This link joins a red-dot sight to its base: it tilts on the base, and the sight's body swings on it, each by 1.8 degrees either way.

Origin: centre of the 2 mm hinge pin, which lies along y; x forward, z up.
- The pin's lug on the base is 5.3 mm wide, from x -8 to 4.
- From below, an M3 screw's tip pushes at x -37, z -2.8. A 4.6 mm spring, 11 mm long, stands at x 17 on z -6 and pushes with 9 N.
- The body swings about an upright axis at x 9. Its 2 mm roof has a 4.7 mm hole, underside at z 6.5; a 1 mm O-ring squeezed to 0.8 mm lies on top, under a screwed washer.
- At z 1.5, an M3 tip pushes toward +y at x -19, y -4.5; a like spring at x -27 pushes the body's wall at y 8.2.

Room inside the body: 16 mm wide, x -45 to 31. Outdoors. 30,000 a year.

Everything acts along one line, so the link is a slim bar, 62 mm long, 9 mm wide and 10 mm high, hollow from below. Its two side walls, 1.8 mm thick, straddle the hinge lug, and its roof stops the lifting spring at the right height. Each spring pushes with only 9 N, and the hinge pin carries 9 + 9 x 17 / 37 = 13 N, so ASA is strong enough, and it stands the weather.

The lifting screw's tip sits in a 90 degree groove, which centres the link sideways. The side spring passes through a 5.2 mm hole in one wall and rests on the inside of the other.

The body turns on a post 4.5 mm in diameter and 2.8 mm high: the roof's 2 mm plus the squeezed O-ring. The washer therefore seats on the post, and the screw cannot clamp the body tight. A solid block under the post gives that screw a 10 mm deep hole. One slide in the mould carries both cross pins.

CAD program (CadQuery, mm):

```python
"""Finder yoke. The brief's origin, the centre of the hinge pin, lies here at x -221, z 73.5."""

import cadquery as cq

BASE_TOP = 67.5
FINDER_ROOF = 80
YOKE_LOW = 70
YOKE_W = 9
YOKE_PIN = (-221, 73.5)
YOKE_PIVOT_X = -212
SWING_SPRING_X = -248  # behind its screw, so that it also presses the body against its pivot
SWING_Z = 75
LIFT_X = -258
LIFT_VEE = 2.2
PIVOT_D = 4.5
SQUEEZED = 0.8
PIVOT_TOP = FINDER_ROOF + 2 + SQUEEZED
SPRING_L = 11


def make_finder_yoke():
    half, (px, pz) = YOKE_W / 2, YOKE_PIN
    profile = cq.Sketch().rect(62, YOKE_W + 0.1).vertices().fillet(1)
    yoke = (
        cq.Workplane("XY", origin=(-231, 0, YOKE_LOW))
        .placeSketch(profile)
        .extrude(FINDER_ROOF - YOKE_LOW, taper=0.5)
    )
    for x0, x1 in ((-256.5, YOKE_PIVOT_X - 2.5), (YOKE_PIVOT_X + 2.5, -201.3)):
        pocket = (
            cq.Workplane("XY", origin=((x0 + x1) / 2, 0, YOKE_LOW))
            .rect(x1 - x0, 5.5)
            .extrude(BASE_TOP + SPRING_L - YOKE_LOW, taper=0.5)
        )
        yoke = yoke.cut(pocket)

    # the body's pivot, on which the screw seats
    pivot = (
        cq.Workplane("XY", origin=(YOKE_PIVOT_X, 0, FINDER_ROOF))
        .circle(PIVOT_D / 2)
        .extrude(PIVOT_TOP - FINDER_ROOF)
    )
    yoke = yoke.union(pivot).faces(">Z").workplane(centerOption="CenterOfMass").hole(1.8, 10)

    pin = cq.Workplane("XZ", origin=(px, 0, pz)).circle(2.1 / 2).extrude(half + 1, both=True)

    # centres the yoke on the tip of its screw
    vee = (
        cq.Workplane("YZ", origin=(LIFT_X - 5, 0, 0))
        .polyline([(-LIFT_VEE, YOKE_LOW), (LIFT_VEE, YOKE_LOW), (0, YOKE_LOW + LIFT_VEE)])
        .close()
        .extrude(8)
    )
    spring = cq.Workplane("XZ", origin=(SWING_SPRING_X, 0, SWING_Z)).circle(5.2 / 2).extrude(-(half + 1))
    return yoke.cut(pin).cut(vee).cut(spring)


result = make_finder_yoke()
```
